All the water our pool robot pumps, 15 m³/h, leaves through this grille in the lid. The jet has to go up and to the rear, because its push presses the machine onto the wall and helps it climb.

Measure from the floor under the front axle: x across, y rearward, z up. The seat on the lid runs from y 171 to 263. It is 88 mm wide from y 202 to 230, narrows to 70 at the front and 78 at the rear, and is rounded at the corners. A ridge 1.1 mm high stands 0.6 mm outside it. The lid's surface falls there from z 249 to 239 along the middle, and lies 3 to 5 mm lower at the seat's sides. The opening inside the seat is 3.5 mm smaller all round. Below it, at each side, a ledge runs from y 208 to 226, with its inner face at x 40.7 and its underside at z 223. The grille must come off for cleaning the duct. It faces sun and chlorine, and is an accent in a second colour. Make it for 20,000 robots a year.

The slats set the jet's direction. Eight of them, 10 mm apart, rise to the rear at about 35°. The gaps are near 5 mm, and seen from straight below only 1.8 mm stays open between two slats, so most of the water has to turn with them. Together the gaps make about 25 cm²: 4.2 l/s leaves at 1.7 m/s and pushes with 7 N, of which 4 N goes down onto the wall and nearly 6 N forward.

A thin rim lies on the lid, and a collar inside it finds the opening. One clip at each side, 16 mm wide, hooks under the ledge, so no screws stand in the flow. A 0.5 mm blade, turned in the notch under the rim above each clip, prises the grille off. The barbs hold 0.8 mm of the ledge, and with square backs they wouldn't let go, so their backs slope at 55° to the pull. Clip and ledge share the 0.8 mm of bend, which takes about 4 N; at a friction of 0.3 each clip lets go at some 12 N, and the two hold 24 N against some 10 N from the water. The notch is only 0.7 mm high, and the lid's 1.1 mm ridge would shut the blade out: the lid's designer is asked to open the ridge from y 208 to 226 at each side, down to the lid's surface.

It is one ASA moulding, fast to light. Slanted slats would lock in a flat-parted mould, so the parting line zigzags from slat to slat. Two side cores form the outsides of the clips.

The model, in CadQuery:

```python
"""Grille."""

import math
import cadquery as cq


def mirrored(half):
    """A whole outline from its right half."""
    return [*half, *((-p[0], *p[1:]) for p in reversed(half) if p[0])]


DRAFT = 0.6  # degrees, on walls, ribs and bores
DOME_STEP = 30
DOME_ROWS = [(-75, 202, 10, 40, 300), (-45, 218, 10, 36, 300), (-15, 229, 9, 29, 300), (15, 236.5, 10, 17, 280), (45, 242.5, 12, 10, 230),
             (75, 246, 13, 8, 170),
             (105, 248, 14, 8, 120), (135, 249, 15, 8, 85), (165, 249, 16, 8, 60), (195, 248, 16.5, 8, 45), (225, 245.5, 17, 7, 38),
             (255, 241, 17, 6, 35),
             (285, 233, 16, 6, 35), (315, 221, 15, 6, 35)]
GRILLE_HALF, GRILLE_CLIP, GRILLE_CLIP_Y, GRILLE_CATCH = 44, 16, 217, 223
GRILLE = [(35, 171, 16), (GRILLE_HALF, 202, 60), (GRILLE_HALF, 230, 80), (39, 263, 12)]
LOUVRES, LOUVRE_PITCH, LOUVRE_START = 8, 10, 178


def slope(degrees=DRAFT):
    return math.tan(math.radians(degrees))


def outline(corners, z=0, grow=0):
    """A closed wire round corners (x, y, radius), moved outward by grow."""
    spots = [cq.Vector(x, y, z) for x, y, _ in corners]
    bends = []
    for k, (_, _, radius) in enumerate(corners):
        u, v = (spots[k] - spots[k - 1]).normalized(), (spots[(k + 1) % len(spots)] - spots[k]).normalized()
        tip = spots[k] + cq.Vector(u.y + v.y, -u.x - v.x, 0) * (grow / (1 + u.dot(v)))
        turn = math.atan2(u.cross(v).z, u.dot(v))
        r = radius + grow
        reach = r * math.tan(turn / 2)
        bends.append((tip - u * reach, tip + (v - u).normalized() * (r * (1 / math.cos(turn / 2) - 1)), tip + v * reach))
    edges = []
    for bend, following in zip(bends, bends[1:] + bends[:1]):
        edges += [cq.Edge.makeThreePointArc(*bend), cq.Edge.makeLine(bend[-1], following[0])]
    return cq.Wire.assembleEdges(edges)


def prism(corners, z0, z1, grow=0, draft=0):
    """The outline at z0, carried to z1; it narrows on the way by the draft."""
    if not draft:
        solid = cq.Solid.extrudeLinear(outline(corners, z0, grow), [], cq.Vector(0, 0, z1 - z0))
    else:
        solid = cq.Solid.makeLoft([outline(corners, z0, grow), outline(corners, z1, grow - abs(z1 - z0) * slope(draft))], True)
    return cq.Workplane(obj=solid)


def crown(x, y):
    """The dome's height over a place."""
    k = min(max(int((y - DOME_ROWS[0][0]) // DOME_STEP), 0), len(DOME_ROWS) - 2)
    near = DOME_ROWS[min(max(k - 1, 0), len(DOME_ROWS) - 4):][:4]
    weights = [math.prod((y - other[0]) / (row[0] - other[0]) for other in near if other is not row) for row in near]
    return sum(w * (top - fall * (math.hypot(x, ridge) - ridge) / (math.hypot(100, ridge) - ridge) - shoulder * (x / 150) ** 6)
               for w, (_, top, fall, shoulder, ridge) in zip(weights, near))


def dome(t=0):
    """All that lies under the top of the body."""
    def under(x, y):
        normal = cq.Vector(crown(x - 0.5, y) - crown(x + 0.5, y), crown(x, y - 0.5) - crown(x, y + 0.5), 1)
        return cq.Vector(x, y, crown(x, y) - t * normal.Length)

    wires = []
    for y, *_ in DOME_ROWS:
        points = [under(x, y) for x in range(-168, 169, 21)]
        top = cq.Edge.makeSpline(points, parameters=list(range(17)))
        rest = cq.Wire.makePolygon([points[-1], cq.Vector(168, y, 20), cq.Vector(-168, y, 20), points[0]])
        wires.append(cq.Wire.assembleEdges([top, *rest.Edges()]))
    return cq.Solid.makeLoft(wires)


def louvre(k, x=0):
    """Section of a slat as (y, z): it rises to the rear, and so does the jet."""
    y = LOUVRE_START + k * LOUVRE_PITCH
    z = crown(x, y + 8) + 0.6
    return [(y, z - 5.6), (y + 1.6, z - 5.6), (y + 8.2, z - 0.9), (y + 8.2, z), (y + 6.2, z), (y, z - 4.5)]


def through_sections(section):
    return cq.Solid.makeLoft([cq.Wire.makePolygon([cq.Vector(x, y, z) for y, z in section(x)], close=True)
                              for x in (-GRILLE_HALF, 0, GRILLE_HALF)])


def under_louvres(x):
    """All that lies under a line that zigzags through the slats."""
    ridge = [(y, z) for k in range(LOUVRES) for (y0, z0), _, _, (y1, z1), _, _ in [louvre(k, x)]
             for y, z in ((y0 - 0.2, z0 + 0.7), (y1 + 0.2, z1 - 0.3))]
    return [(165, ridge[0][1]), *ridge, (270, ridge[-1][1] - 4), (270, 190), (165, 190)]


def clip_notch(foot=230):
    front, rear = (GRILLE_CLIP_Y + way * (GRILLE_CLIP / 2 + 0.7) for way in (-1, 1))
    return [(front, foot), (rear, foot), *((y, crown(GRILLE_HALF - 4, y) + 0.1) for y in (rear, front))]


plan, x, under = mirrored(GRILLE), GRILLE_HALF - 3.8, through_sections(under_louvres)
flange = prism(plan, 225, 260).intersect(dome(-1.8)).cut(dome(-0.05))
skirt = prism(plan, 255, 225, -3.6, 1).intersect(dome(-0.8)).cut(dome(6.5))
opening = prism(plan, 225, 260, -6, -1).cut(under).add(prism(plan, 255, 225, -6, -1).intersect(under))
grille = flange.union(skirt).cut(opening)
for k in range(LOUVRES):
    grille = grille.union(prism(plan, 225, 260, -4.8).intersect(through_sections(lambda x: louvre(k, x))))

# A clip at each side, with a notch for a blade over it; the barb's back slopes at 55 degrees to the pull, and lets go to the blade
notch = cq.Workplane("YZ", origin=(x - 0.2, 0, 0)).polyline(clip_notch()).close().extrude(6.2)
grille = grille.cut(notch).cut(notch.mirror("YZ"))
clip = [(x - 1.7, 238.5), (x - 1.4, 219), (x - 0.3, 219), (x + 1.3, 221.9), (x + 1.3, GRILLE_CATCH - 0.61), (x - 0.1, GRILLE_CATCH + 0.37),
        (x - 0.25, 238.5)]
flare = 2 * 22 * slope()
rib = (
    cq.Workplane("XY", origin=(x, GRILLE_CLIP_Y, 218))
    .rect(8, GRILLE_CLIP)
    .workplane(offset=22)
    .rect(8 + flare, GRILLE_CLIP + flare)
    .loft(ruled=True)
)
barb = cq.Workplane("XZ", origin=(0, 235, 0)).polyline(clip).close().extrude(35).intersect(rib)
grille = grille.union(barb).union(barb.mirror("YZ"))

result = grille
```
